We need the upper half of an electronics box under a camera crane's boom: top and both long sides. A separate lid closes floor and ends; twelve slots of 36 × 5 mm in its floor, under the amplifier, let air in. Dry indoor use, 30 a year.

Datum: front end, top face, middle; far is +. The boom has M4 threads at 20 and 250 mm, ±88. Above the units' M4 screws its underside has 10 mm through holes, and from 270 mm back it is open, so nuts may stand up there. Inside hang, on M4 screws, an amplifier (30 and 180, +10), a supply (200 and 340, +20) and a contactor (382, −78 and −12), and on M3 a board (205 and 315, −95 and −41); 1.7 kg in all, up to 56 mm tall. Motor leads come down at 375, +85, through a 40 mm grommet.

The near side carries M22 connectors at 35 and 70, an M22 switch at 115 and M16 connectors at 235, 280 and 325, all 42 mm down. The lid's M4 screws sit at 35 and 380, 74 mm down. The amplifier's heat must leave without a fan. Neighbours leave 422 mm lengthwise and 274 mm across.

Top and two sides make a plain channel, so one laser-cut blank with two bends is enough: 415 mm long, 250 mm wide and 86 mm deep. That depth leaves about 25 mm under the tallest unit for leads.

The sheet is 2 mm aluminium 5052-H32, which takes the 2 mm inside bend radius without cracking. It is also thick enough for self-clinching nuts and standoffs, so every unit is screwed in from below. Nothing heavy hangs on it: 1.7 kg over ten fixing points.

Twelve upright slots, 36 × 5 mm, open the far side next to the amplifier and let its warm air out, away from the plugs. Together they give about 21 cm², and they are too narrow for a finger. An extra 4.5 mm hole in that side takes an earth stud. Rims and slots have 0.3 mm edge breaks to spare leads and hands.

CAD program (build123d, mm):

```python
"""Case. Its front end lies at x = 1115, its top face at z = 0 and its middle at y = 0; +y is the far side."""

from build123d import *

CLEAR = {3: 3.4, 4: 4.5, 5: 5.5, 6: 6.6, 8: 9, 10: 11, 12: 13.5}
CASE_X, CASE_Y, CASE_H, SHEET, BEND_R = (1115, 1530), 125, 86, 2, 2
EDGE_BREAK = 0.3
CASE_SCREWS = [(x, y) for x in (1135, 1365) for y in (-88, 88)]
LID_SCREW_X, LID_SCREW_Z = (1150, 1495), -74
PANEL_Z, POWER_SOCKETS, SIGNAL_SOCKETS, MAINS_SWITCH = -42, (1150, 1185), (1350, 1395, 1440), 1230
AMPLIFIER_AT = (1220, 10)
SUPPLY_AT = (1385, 20)
CONTACTOR_AT = (1497, -45)
BOARD_AT = (1375, -68)
AMPLIFIER_SCREWS, SUPPLY_SCREWS = [(-75, 0), (75, 0)], [(-70, 0), (70, 0)]
CONTACTOR_SCREWS = [(0, -33), (0, 33)]
STANDOFF_D = 4.2
BOARD_SCREWS = [(x, y) for x in (-55, 55) for y in (-27, 27)]
PRESS_NUT = 5.4  # the hole for a self-clinching nut M4
CASE_PORT = (1490, 85)
EARTH_STUD = (1140, -40)
VENT, VENTS = (36, 5), [(AMPLIFIER_AT[0] - 40 + 12 * k, -36) for k in range(12)]
X, Y, Z = Vector(1, 0, 0), Vector(0, 1, 0), Vector(0, 0, 1)
DOWN = (Align.CENTER, Align.CENTER, Align.MAX)


def at(origin, z=Z, x=None):
    """A place whose z axis points along z."""
    return Plane(origin=origin, x_dir=x, z_dir=z).location


def shifted(points, x, y):
    return [(x + u, y + v) for u, v in points]


def outline(*points, plane=Plane.XY):
    """A closed sketch; a third number at a corner is its radius, or its chamfer if negative."""
    with BuildSketch(plane) as sketch:
        with BuildLine():
            Polyline(*[p[:2] for p in points], close=True)
        make_face()
        for x, y, size in (p for p in points if len(p) > 2):
            corner = sketch.vertices().sort_by_distance((x, y, 0))[0]
            fillet(corner, size) if size > 0 else chamfer(corner, -size)
    return sketch.sketch


def drilled(places, d, depth):
    with Locations(*places):
        Cylinder(d / 2, depth, align=DOWN, mode=Mode.SUBTRACT)


def channel(half, depth, x0, x1):
    """A sheet folded to a U that opens downward."""
    r, t = BEND_R, SHEET
    with BuildPart() as part:
        extrude(outline((-half, -depth), (-half, 0, r + t), (half, 0, r + t), (half, -depth), (half - t, -depth), (half - t, -t, r), (t - half, -t, r), (t - half, -depth), plane=Plane.YZ.offset(x0)), amount=x1 - x0, dir=X)
    return part.part


def unit_screws():
    return shifted(AMPLIFIER_SCREWS, *AMPLIFIER_AT) + shifted(SUPPLY_SCREWS, *SUPPLY_AT) + shifted(CONTACTOR_SCREWS, *CONTACTOR_AT)


def case_holes():
    """Places and diameter of the plain holes, in the top and in both walls."""
    near = lambda xs: [(x, -CASE_Y, PANEL_Z) for x in xs]
    screws = [(x, y, 0) for x, y in CASE_SCREWS] + [(x, y, LID_SCREW_Z) for x in LID_SCREW_X for y in (-CASE_Y, CASE_Y)] + [(EARTH_STUD[0], CASE_Y, EARTH_STUD[1])]
    return [(screws, CLEAR[4]), ([(x, y, 0) for x, y in unit_screws()], PRESS_NUT), ([(x, y, 0) for x, y in shifted(BOARD_SCREWS, *BOARD_AT)], STANDOFF_D), ([(*CASE_PORT, 0)], 40),
            (near(POWER_SOCKETS + (MAINS_SWITCH,)), 22.2), (near(SIGNAL_SOCKETS), 16.2)]


def deburred(sheet):
    """A folded sheet with the edges between its cut rim and its two faces broken."""
    across = lambda edge: edge.geom_type == GeomType.LINE and abs(edge.length - SHEET) < 0.01
    with BuildPart() as part:
        add(sheet)
        rims = [face for face in part.faces().filter_by(GeomType.PLANE) if any(map(across, face.edges()))]
        chamfer([edge for face in rims for edge in face.edges() if not across(edge)], EDGE_BREAK)
    return part.part


with BuildPart() as case:
    add(deburred(channel(CASE_Y, CASE_H, *CASE_X)))
    for spots, d in case_holes():
        drilled([at((x, y, z), Y * y if z else Z) for x, y, z in spots], d, SHEET)
    with BuildSketch(Plane.XZ.offset(-CASE_Y)):
        with Locations(*VENTS):
            SlotOverall(*VENT, rotation=90)
    extrude(amount=SHEET, mode=Mode.SUBTRACT)
    chamfer(case.edges(Select.LAST).filter_by(Axis.Y, reverse=True), EDGE_BREAK)

result = case.part
```
